Two of these bushes, 40,000 a year, carry a turbocharger's rotor at 200,000 rpm. Each floats freely between a 5.97 mm hardened journal and a 10 mm honed iron bore, and has to let hot oil at 2 to 4.5 bar reach both surfaces.

Oil arrives through a single hole in the bore, 3 mm wide at one bush and 1.5 mm at the other, at the middle of the bush's place. Along the shaft there are 26.6 mm between the stops for two bushes and a 14.3 mm spacer, with about 0.3 mm of float wanted in all. The stop beside one bush has a 0.3 mm fillet at the journal. Unbalance can load a bush with up to 160 N.

The journal's surface passes at over 60 m/s, so the bush must turn with it at part speed and tolerate a touch at start-up. I use phosphor bronze, turned from bar with bore and outside in one chucking, so that the two films are concentric.

The bore is 6 mm, leaving 0.03 mm for the inner film. The outside is 9.93 mm, leaving 0.07 mm for the outer film, which damps the rotor. A length of 6 mm gives the float asked for. Inside its chamfers the bore carries 160 N on 5.2 × 5.97 mm, about 5 MPa.

Four 1.5 mm radial holes at mid-length pass oil inward as the bush turns under the feed. The bore's 0.4 mm chamfers clear the shaft's fillet, and both ends are alike, so the bush can't be fitted the wrong way round. The loosest pairing with a journal may reach 0.037 mm.

The model, in OpenSCAD:

```openscad
// Journal bush.

$fn = 96;

EDGE = 0.3;
BORE_D = 10;
BUSH_BORE = 6;
BUSH_L = 6;
BUSH_HOLE = 1.5;
OUTER_FILM = 0.07;
BUSH_D = BORE_D - OUTER_FILM;
SEAT_CHAMFER = 0.4;
BUSH = [
    [BUSH_D / 2 - EDGE, BUSH_L],
    [BUSH_D / 2, BUSH_L - EDGE],
    [BUSH_D / 2, EDGE],
    [BUSH_D / 2 - EDGE, 0]
];

// The solid of revolution between an outline, drawn from top to bottom,
// and the radius inner, with both ends of the bore chamfered.
module turned(outline, inner, chamfer) {
    top = outline[0][1];
    bottom = outline[len(outline) - 1][1];
    rotate_extrude()
        polygon(concat(outline, [
            [inner + chamfer, bottom],
            [inner, bottom + chamfer],
            [inner, top - chamfer],
            [inner + chamfer, top]
        ]));
}

// A drill through both walls of the bush, its axis turned from z by angles.
module cross_hole(angles) {
    translate([0, 0, BUSH_L / 2])
        rotate(angles)
            cylinder(d = BUSH_HOLE, h = 2 * BUSH_BORE, center = true);
}

difference() {
    turned(BUSH, BUSH_BORE / 2, SEAT_CHAMFER);
    cross_hole([0, 90, 0]);
    cross_hole([90, 0, 0]);
}
```
